We need 200 a year of the fixed base of a belt-driven linear axis, bolted to a machine bed indoors, between end plates 1,870 mm apart. Measured from the bed and the middle of the drive end, it carries two 20 mm wide, 1,770 mm long rails, starting 5 mm in, centred at ±52 and seated 36 high, with M5 screws every 60 mm from 20; end plates with M5 screws at (±59, 8) and (±70, 30.5) and 4 mm pins at (±77, 9); M8 bed screws at ±70, every 200 mm from 135; and a belt idler's fork, 61 wide, that slides along the middle at height 10, just beyond the rails' far ends. A 170 mm wide carriage passes at height 64, on blocks that fill the space from 31 to 73 mm off the middle above height 42, and brings 900 N of weight and 450 N·m of tipping.

The brief asks for one long section with straight rail seats and many fixings, so I extrude it in 6063-T6, cut it to 1,870 mm and mill only what locates: the two lands of the back, the rail seats and their shoulders. An 88 mm wide recess, 1.5 deep, keeps the middle of the back off the bed.

Hollow chambers save metal but leave 11 mm under each rail for its M5 threads and 17 mm of metal for each bed screw's thread. The rails bear against shoulders that rise to 39 mm, 3 below the blocks. The channel between the seats is 62 wide, for the 61 mm fork, with ledges at 10 mm for it to slide on.

The side walls end at 62 mm, 2 below the carriage, and stand 3 mm outside the blocks. T-slots run along the outer sides. All holes are made in a jig, and the bar is anodised.

The part in build123d (millimetres):

```python
"""Right base profile."""

from typing import NamedTuple
from build123d import *

UP = (0, 0, 1)
DOWN = (0, 0, -1)
AHEAD = (1, 0, 0)
BACK = (-1, 0, 0)
PITCH = {3: 0.5, 4: 0.7, 5: 0.8, 6: 1, 8: 1.25}
CORE = {3: 2.5, 4: 3.3, 5: 4.2, 6: 5, 8: 6.8}
POINT = 0.3  # height of a drill's point, by its diameter
PIN_LEAD_IN = 0.3
PRESS = 0.02  # taken off a bore that a bearing or a dowel is pressed into, N7
X_LENGTH = 1870
WIDTH = 170
SIDE_H, WALL_H = 54, 62  # the upright side, and the top of its chamfer
DECK, LEDGE, FLOOR, CHANNEL = 36, 10, 8, 62  # rail seats, ledges for the idler's fork, and the belt channel
SHOULDER_RIB, SEAT_RELIEF = 3, 1  # each rail lies on a raised seat and against a shoulder
LEAD_GROOVES, LEAD_GROOVE_D, LEAD_GROOVE_MOUTH, LEAD_GROOVE_Z = (-9, -3, 3, 9), 3.4, 2.6, 6.4  # grooves in the floor for switch leads, empty here, as this base has no switches
RECESS_W, RECESS_H = 88, 1.5  # the back bears on two lands
SIDE_SLOT_Z, SIDE_GROOVES = 35, (18, 46)
MOUNT_Y, MOUNT_DEPTH = 70, 17  # rows of mounting holes in the back
CHAMBER = [(37, 6), (53, 6), (53, MOUNT_DEPTH), (80, MOUNT_DEPTH), (80, 25), (37, 25)]
CHAMBER_TOP = 25
END_SCREWS, END_PINS, DOWEL_DEPTH = [(59, 8), (70, 30.5)], [(77, 9)], 10
BED_PITCH = 200  # M8 screws from under the bed, 16 deep at most, to end within their 17 mm of metal
RAIL_Y = 52
RAIL_W = 20
RAIL_PITCH = 60
X_RAIL = (5, 1770)
SHOULDER_Y = RAIL_Y + RAIL_W / 2
RAIL_SEAT = (RAIL_Y - RAIL_W / 2, SHOULDER_Y - 2 * SEAT_RELIEF)


class Holes(NamedTuple):
    """Like holes: their mouths, the way into the metal, size and depth."""
    spots: list
    way: tuple
    d: float
    depth: float
    kind: str = "plain"  # or "tapped", "reamed"
    through: bool = True
    sink: tuple = None  # counterbore: diameter, depth

    @property
    def core(self):
        return {"plain": self.d, "tapped": CORE.get(self.d), "reamed": round(self.d - 0.2, 1)}[self.kind]

    @property
    def drilled(self):
        """Depth of the drill's full diameter in a blind hole."""
        return self.depth + {"plain": 0, "tapped": 2 * PITCH.get(self.d, 0), "reamed": 0.5}[self.kind]


def tapped(spots, way, size, depth, through=False):
    return Holes(spots, way, size, depth, "tapped", through)


def reamed(spots, way, d, depth, through=False):
    return Holes(spots, way, d, depth, "reamed", through)


def pinned(spots, way, d):
    return reamed(spots, way, round(d - PRESS, 2), DOWEL_DEPTH)


def facing(spot, z):
    return Plane(origin=spot, z_dir=z).location


def both(points):
    """The points and their mirror images about the second axis."""
    return [(s * a, b) for a, b in points for s in (1, -1)]


def mirrored(half):
    """A whole outline from its right half."""
    return half + [(-p[0], *p[1:]) for p in reversed(half) if p[0]]


def outline(points):
    """A face through (x, y) or (x, y, corner radius)."""
    with BuildSketch() as shape:
        with BuildLine():
            Polyline(*[p[:2] for p in points], close=True)
        make_face()
        for x, y, radius in [p for p in points if len(p) == 3]:
            fillet(shape.vertices().sort_by_distance((x, y, 0))[0], radius)
    face = shape.sketch.face()
    return face if face.normal_at().Z > 0 else -face


def turned(points):
    """A solid of revolution about z through (diameter, z)."""
    with BuildPart() as body:
        revolve(Plane.XZ * outline([(d / 2, z) for d, z in points]), Axis.Z)
    return body.part


def drill(table):
    """Cuts a table of holes into the part that is being built."""
    for holes in table.values():
        mouth = [(holes.sink[0], 0), (holes.sink[0], -holes.sink[1]), (holes.d, -holes.sink[1])] if holes.sink else [(holes.d, 0)]
        if holes.kind == "reamed":
            mouth = [(holes.d + 2 * PIN_LEAD_IN, 0), (holes.d, -PIN_LEAD_IN)]
        if holes.through and holes.kind == "reamed":
            end = [(holes.d, PIN_LEAD_IN - holes.depth), (holes.d + 2 * PIN_LEAD_IN, -holes.depth), (0, -holes.depth)]
        elif holes.through:
            end = [(holes.d, -holes.depth), (0, -holes.depth)]
        else:
            step = [] if holes.kind == "plain" else [(holes.d, -holes.depth), (holes.core, -holes.depth)]
            end = step + [(holes.core, -holes.drilled), (0, -holes.drilled - POINT * holes.core)]
        tool = turned([(0, 0), *mouth, *end])
        with Locations(*[facing(spot, -Vector(holes.way)) for spot in holes.spots]):
            add(tool, mode=Mode.SUBTRACT)


def profile_section(stock=0):
    """stock lies on the lands, rail seats and shoulders of the raw extrusion."""
    half, slot, low = WIDTH / 2, SIDE_SLOT_Z, DECK - SEAT_RELIEF
    low_groove, high_groove = [[(half, z - 1), (half - 1, z), (half, z + 1)] for z in SIDE_GROOVES]
    back = [(0, RECESS_H + 0.7), (0.7, RECESS_H), (RECESS_W / 2 - 0.5, RECESS_H), (RECESS_W / 2, 0.6), (RECESS_W / 2, -stock),
            (MOUNT_Y - 0.6 - stock, -stock), (MOUNT_Y, 0.6), (MOUNT_Y + 0.6 + stock, -stock), (half - 1 - stock, -stock), (half, 1)]
    tee = [(half, slot - 2.6), (half - 2, slot - 2.6), (half - 2, slot - 4.5), (half - 5.5, slot - 4.5), (half - 5.5, slot + 4.5), (half - 2, slot + 4.5), (half - 2, slot + 2.6), (half, slot + 2.6)]
    wall = [(half, SIDE_H, 3), (half - 6, WALL_H, 1), (half - 9, WALL_H, 1), (half - 9, WALL_H - 3), (half - 4, SIDE_H - 1), (half - 4, slot + 9), (half - 9, slot + 7), (half - 9, DECK)]
    shoulder = [(SHOULDER_Y + SHOULDER_RIB, DECK), (SHOULDER_Y + SHOULDER_RIB, DECK + SHOULDER_RIB), (SHOULDER_Y - stock, DECK + SHOULDER_RIB), (SHOULDER_Y - stock, DECK + SEAT_RELIEF),
                (SHOULDER_Y + SEAT_RELIEF / 2, DECK + SEAT_RELIEF), (SHOULDER_Y + SEAT_RELIEF / 2, low)]
    deck = [(RAIL_SEAT[1], low), (RAIL_SEAT[1], DECK + stock), (RAIL_SEAT[0], DECK + stock), (RAIL_SEAT[0], low), (CHANNEL / 2, low, 1), (CHANNEL / 2, LEDGE), (20.5, LEDGE), (19, FLOOR)]
    with BuildSketch() as section:
        add(outline(mirrored(back + low_groove + tee + high_groove + wall + shoulder + deck)))
        for side in (1, -1):
            add(outline([(side * y, z, 1.5) for y, z in CHAMBER]), mode=Mode.SUBTRACT)
        with Locations(*[(y, LEAD_GROOVE_Z) for y in LEAD_GROOVES]):
            Circle(LEAD_GROOVE_D / 2, mode=Mode.SUBTRACT)
            Rectangle(LEAD_GROOVE_MOUTH, LEAD_GROOVE_D, align=(Align.CENTER, Align.MIN), mode=Mode.SUBTRACT)
    return section.sketch.face()


def rail_stations(length):
    count = int((length - RAIL_W) // RAIL_PITCH) + 1
    return [(length - (count - 1) * RAIL_PITCH) / 2 + k * RAIL_PITCH for k in range(count)]


def profile_holes(length, rail):
    return {"rails": tapped([(rail[0] + x, s * RAIL_Y, DECK) for x in rail_stations(rail[1]) for s in (1, -1)], DOWN, 5, DECK - CHAMBER_TOP, True),
            "near end": tapped([(0, y, z) for y, z in both(END_SCREWS)], AHEAD, 5, 14), "far end": tapped([(length, y, z) for y, z in both(END_SCREWS)], BACK, 5, 14),
            "near pins": pinned([(0, y, z) for y, z in both(END_PINS)], AHEAD, 4), "far pins": pinned([(length, y, z) for y, z in both(END_PINS)], BACK, 4)}


def back_holes(stations, size):
    return tapped([(x, s * MOUNT_Y, 0) for x in stations for s in (1, -1)], UP, size, MOUNT_DEPTH, True)


RIGHT_PROFILE_HOLES = profile_holes(X_LENGTH, X_RAIL) | {"bed": back_holes(range(135, X_LENGTH, BED_PITCH), 8)}
section = profile_section()
length = X_LENGTH
holes = RIGHT_PROFILE_HOLES
start = 0

with BuildPart() as bar:
    extrude(Plane.YZ.offset(start) * section, amount=length, dir=AHEAD)
    drill(holes)

result = bar.part
```
